Rotor units on a drone sit on a painted 16 mm carbon tube under a half-round metal seat, and each unit is held from below by two of these parts, 24 mm apart along the tube. The seat's flat faces lie 0.5 mm above the tube's axis and are 32 mm wide. M3 screws come down through them, 12 mm either side of the axis, and end 5 mm below it. In the worst case a front rotor's 32 N acts 102 mm from the far cap, so the near one pulls with 136 N. The joint must not slip or crush the tube, and it lives outdoors. Yearly need: 1,600.

The pull is 32 × 102 / 24 = 136 N. Two M3 screws at 0.3 N m clamp with about 500 N each, so the joint stays shut with plenty in hand.

The shape is constant along the tube, so the outline is laser cut from 8 mm aluminium plate with the tube's axis square to the sheet. Only the two screw holes are then drilled and tapped, through the cut edge.

The saddle has the tube's own 8 mm radius, to spread the pressure on the carbon, with 3 mm of metal round it. The ears start 0.5 mm below the axis. That leaves a 1 mm gap to the seat, so the screws squeeze the tube before metal meets metal. Ears 6 mm deep give 4.5 mm of thread, one and a half diameters, and the screw tips stay inside. Tumbling takes off the sharp edges; the alloy stands dew and showers bare, and the tube's paint keeps it off the carbon.

The part in CadQuery (millimetres):

```python
"""Clamp cap, lying flat as it is cut: the tube's axis is z, and y points up to the seat."""

import cadquery as cq

BOOM_D = 16
CLAMP_HALF = 16
CLAMP_PITCH = 24
CLAMP_GAP = 1
CAP_W, CAP_EAR, CAP_R = 8, 6, 11

half = CLAMP_HALF
hole = 3

ears = (
    cq.Workplane("XY")
    .center(0, -CLAMP_GAP / 2 - CAP_EAR / 2)
    .rect(2 * half, CAP_EAR)
    .extrude(CAP_W)
    .edges("|Z")
    .edges("<Y")
    .fillet(1)
)
above_seat = (
    cq.Workplane("XY")
    .center(0, -CLAMP_GAP / 2 + 2 * CAP_R)
    .rect(4 * CAP_R, 4 * CAP_R)
    .extrude(CAP_W)
)
boom = cq.Workplane("XY").circle(BOOM_D / 2).extrude(CAP_W)
screws = (
    cq.Workplane("XZ", origin=(0, 0, CAP_W / 2))
    .pushPoints([(way * CLAMP_PITCH / 2, 0) for way in (1, -1)])
    .circle(hole / 2)
    .extrude(CAP_R)
)

cap = (
    cq.Workplane("XY")
    .circle(CAP_R)
    .extrude(CAP_W)
    .union(ears)
    .cut(above_seat)
    .cut(boom)
    .cut(screws)
)

result = cap
```
